- Closes the inner end of a tubular alumina insulator in a 7 kV vacuum feedthrough, and passes the current through. Air fills the insulator's bore; ultra-high vacuum surrounds the cap.
- Datum: the insulator's inner end face, 8 mm outside and 5 mm bore.
- Air side: a contact socket 4.5 mm across stands in the bore with its shoulder at the datum. Its M3 stud reaches 5 mm past it, into the cap.
- Vacuum side: a 3 mm stainless pin continues on the axis, its end 11 mm from the datum.
- The cap sits in an earthed 16 mm bore that ends 16 mm inward of the datum. Live metal must stay 3 mm from it.
- Loads: 1 bar, and about 40 N along the axis when the cable is plugged in.
- Bakes to 450 °C; no trapped gas on the vacuum side.
- Yearly need: 500.

Air and vacuum meet at this cap, so the socket and the pin must both fasten to it without a hole going through. It has two blind holes with 3 mm of solid metal between them: 8 mm deep for the socket's thread and 5 mm for the pin. Together they give the hub its 16 mm. The tapped hole lies on the air side, so gas trapped in its thread can't reach the vacuum.

Kovar is chosen because it grows nearly as little as alumina. Stainless would grow about 0.03 mm more across the joint in a bake (8 mm x 10e-6 per K x 430 K) and strain the braze.

The cap is turned from bar. Its cup has an 8.1 mm bore, which leaves a 0.05 mm braze gap all round, and overlaps the ceramic by 3 mm. That joint carries (40 + 5) N / (π x 8 x 3 mm²) = 0.6 MPa. The cup is 9 mm outside, which leaves 3.5 mm to the earthed bore. The hub behind it narrows to 6.5 mm.

The part in OpenSCAD (millimetres):

```openscad
// Sealing cap. Shuts the ceramic's inner end. The socket screws into one blind hole, and the pin is brazed to the bottom of the other.

$fn = 96;

edge = 0.4;  // chamfer on turned rims
seat_play = 0.1;
m3_d = 3;
m3_pitch = 0.5;
tail_d = 8;

// sealing cap
cup_d = 9;
cup_l = 3;
cup_floor = 1;
hub_d = 6.5;
hub_l = 16;
hub_thread = 6;
hub_drill = 8;

pin_d = 3;
pin_seat = 5;

seat = (tail_d + seat_play) / 2;
thread = m3_d / 2;
core = (m3_d - m3_pitch) / 2;
pin = (pin_d + seat_play) / 2;

air = [
    [0, -hub_drill],
    [core, -hub_drill],
    [core, -hub_thread],
    [thread, -hub_thread],
    [thread, 0],
    [seat, 0],
    [seat, cup_l]
];

outside = [
    [cup_d / 2, cup_l],
    [cup_d / 2, -cup_floor],
    [hub_d / 2, -cup_floor],
    [hub_d / 2, edge - hub_l],
    [hub_d / 2 - edge, -hub_l]
];

pin_hole = [
    [pin, -hub_l],
    [pin, pin_seat - hub_l],
    [0, pin_seat - hub_l]
];

// The solid that a closed profile of [radius, z] sweeps about z.
module turned(profile) {
    rotate_extrude()
        polygon(profile);
}

turned(concat(air, outside, pin_hole));
```
